- Closes the front of a plug-in two-zone heater module, cools its two triacs (15 W each) and is the handle that pulls it out with 60 N.
- Datum: slot centre (x), back of the front plate (y, rearward), tier underside (z). Slots repeat every 50.8 mm, tiers every 155 mm.
- Circuit board: face at x 10.5, from y 4. The triacs' legs enter it 20.5 mm behind their M3 tab holes.
- The module enters between lips at z 13.5 and 131.5. Card guides reach z 17.2 from below.
- Air rises through windows at x -22.5 to 5.5, y 9 to 63.
- Retaining nut: M3, x -5, z 8.5. Four 2 mm lamps: x 9.5, around z 121.5, pitch 4.
- Room to the left: x -26, but x -23.6 at two screw heads (y 2 to 8, around z 27.5 and 127.5), which the fins pass on their way in.
- Air up to 45 °C; no 12 mm finger may pass.
- 6,000 a year.

At 6,000 a year an extrusion die pays, so plate, grip and a rail behind them are one profile of flame-retardant PA66 with 25% glass. The rail carries the heat sink that cools the triacs. The sink is a piece of its own, a 6063-T6 profile with no joint in the heat's way.

- Sawn 153.8 mm long and 50.2 mm wide, the front leaves gaps of 1.2 and 0.6 mm to its neighbours. Damp may swell the nylon by 0.5%, which takes 0.8 and 0.3 mm of them.
- A full-length sink would not pass the 118 mm between the lips. It is sawn to 86 mm, and the rail that holds it is milled back to match, which also clears the lamps and the retaining screw.
- Eight fins, 28 mm high, give 8 x 2 x 28 x 86 mm = 0.039 m2 and stand in line with the air windows.
- The heat sink's designer is asked for a plate at x 5.5 to 10.5, y 1 to 88 and z 20.5 to 106.5, which keeps hot metal 1 mm off the front. The fins stand to its left from y 10.75 at a pitch of 7 mm, 2.2 mm thick at the root and 1.4 mm at the tip. M3 threads go through it at y 5, z 32.5 and 94.5 for the rail; at y 72, z 36.5 and 62.5 for the triacs; and at y 14.25, z 28.5 and 98.5, and y 56.25, z 63.5 for the circuit board.
- The 5 mm sink plate gives M3 ten turns. Heat reaches the middle of the fins with roughly 30 W x 37 mm / (0.2 W/mm K x 5 x 86 mm) = 13 K of drop.
- The triacs sit behind the last fin, so their legs clear the plate's edge.
- Board screws lie between fins, where their ends have room.
- The grip is a 6 mm bead on a 3 mm neck, 17 mm proud.
- Two M3 x 8 screws pass through the 4 mm nylon rail behind the plate into the sink, eight turns deep, and end 1 mm short of the circuit board. A pull of 60 N, 22 mm to the side, bends the rail with 60 N x 22 mm / (86 x 4 x 4 / 6 mm3) = 6 MPa, against some 30 MPa that warm nylon bears.
- A nylon front needs no earth, but can't earth the sink through the retaining screw. The circuit board's designer is asked for bare earthed copper, 7 mm across, on both faces round each board screw's hole. The screws carry the earth into the sink, whose threads are cut after anodising.
- In one piece with the sink, a metal grip would get too hot to hold. Even at 20 W/m2 K, which takes a fan, the sink runs 30 W / (20 W/m2 K x 0.039 m2) = 38 K above the air, so 83 °C in air of 45 °C. Such a grip would be barely 10 K cooler, and bare metal held for ten seconds burns from about 55 °C: a miss of nearly 20 K. The nylon plate, 10 mm wide between rail and grip, lets through only 0.0003 W/mm K x 3 x 154 mm / 10 mm x 38 K = 0.5 W. That warms the grip by 0.5 W / (10 W/m2 K x 0.007 m2) = 7 K, to 52 °C. Plastic held for ten seconds burns from about 70 °C, which leaves 18 K for the warm air behind the plate.

The part in CadQuery (millimetres):

```python
"""Module front. One nylon extrusion: grip, ribbed front and, milled back at both ends, the rail that holds the heat sink.

Here z = 0 is the front's half height, 77.5 above the tier's underside. SINK_Z, LAMP_Z and the heights in RAIL_SCREWS
count from the circuit board's middle, 72.5 above the underside; LOCK_Z counts from the underside itself.
"""

import cadquery as cq

CLEAR = {3: 3.4, 4: 4.5, 5: 5.5, 6: 6.6, 8: 9}  # ISO 273 medium
TIER_H = 155
BAND_H = 10
SEAM = 1.2  # between fronts that stand above each other
FRONT_W = 50.2
FRONT_T = 3
GRIP_X, GRIP_H, GRIP_D, GRIP_NECK, GRIP_SWEEP = -18.5, 20, 6, 3, 10
RIBS = ((2, 9), (19, 8))  # x and height of the two low ribs
RIB_T = 3
LOCK_X = -5
LOCK_Z = 8.5
CARD_X = 10.5
SINK_L, SINK_T, SINK_Z, SINK_R = 88, 5, (-52, 34), 6.5  # the heat sink is a piece of its own
RAIL_T, RAIL_W = 4, 8.5  # nylon; it ends short of the first fin
RAIL_SCREWS = [(5, z) for z in (-40, 22)]  # M3 x 8, put in from the fins' side
LAMPS, LAMP_D, LAMP_PITCH, LAMP_X, LAMP_Z = 4, 2, 4, 9.5, 49  # output, alarm, fuse, link

height = TIER_H - SEAM
bulb = (GRIP_X, GRIP_D / 2 - GRIP_H)
neck = (GRIP_X - GRIP_NECK / 2, GRIP_X + GRIP_NECK / 2)

# ribbed front
front = cq.Workplane("XY").center(0, -FRONT_T / 2).rect(FRONT_W, FRONT_T).extrude(height / 2, both=True)
for x, rib_h in RIBS:
    rib = (
        cq.Workplane("XY")
        .center(x, -rib_h / 2 - 0.25)
        .slot2D(rib_h - 0.5, RIB_T, 90)
        .extrude(height / 2, both=True)
    )
    front = front.union(rib)
front = (
    front.edges("|Z")
    .filter(lambda e: abs(e.Center().y + FRONT_T) < 0.01 and abs(e.Center().x) < FRONT_W / 2 - 1)
    .fillet(2)
)

# grip; its neck starts inside the bulb
grip = (
    cq.Workplane("XY")
    .moveTo(neck[0], -FRONT_T)
    .lineTo(neck[0], bulb[1] - 1)
    .lineTo(neck[1], bulb[1] - 1)
    .lineTo(neck[1], bulb[1])
    .tangentArcPoint((GRIP_X + GRIP_SWEEP, -FRONT_T), relative=False)
    .close()
    .extrude(height / 2, both=True)
)
grip_bulb = cq.Workplane("XY").center(*bulb).circle(GRIP_D / 2).extrude(height / 2, both=True)

# rail behind the plate, which holds the sink
root_x = CARD_X - SINK_T  # the sink's face on the rail
rail = (
    cq.Workplane("XY")
    .center(root_x - RAIL_T / 2, RAIL_W / 2)
    .rect(RAIL_T, RAIL_W)
    .extrude(height / 2, both=True)
)

front = front.union(grip).union(grip_bulb).union(rail)

# rail ends milled back to the sink's length
milled = (
    cq.Workplane("YZ")
    .pushPoints([(SINK_L, z + (way * height - BAND_H) / 2) for z, way in zip(SINK_Z, (-1, 1))])
    .rect(2 * SINK_L, height)
    .extrude(FRONT_W, both=True)
    .edges("|X")
    .fillet(SINK_R)
)
front = front.cut(milled)

rail_holes = (
    cq.Workplane("YZ", origin=(root_x, 0, -BAND_H / 2))
    .pushPoints(RAIL_SCREWS)
    .circle(CLEAR[3] / 2)
    .extrude(-RAIL_T)
)
lock = (
    cq.Workplane("XZ")
    .center(LOCK_X, LOCK_Z - TIER_H / 2)
    .circle(CLEAR[3] / 2)
    .extrude(FRONT_T)
)
lamps = (
    cq.Workplane("XZ")
    .center(LAMP_X, LAMP_Z - BAND_H / 2)
    .rarray(1, LAMP_PITCH, 1, LAMPS)
    .circle(LAMP_D / 2)
    .extrude(FRONT_T)
)

result = front.cut(rail_holes).cut(lock).cut(lamps)
```
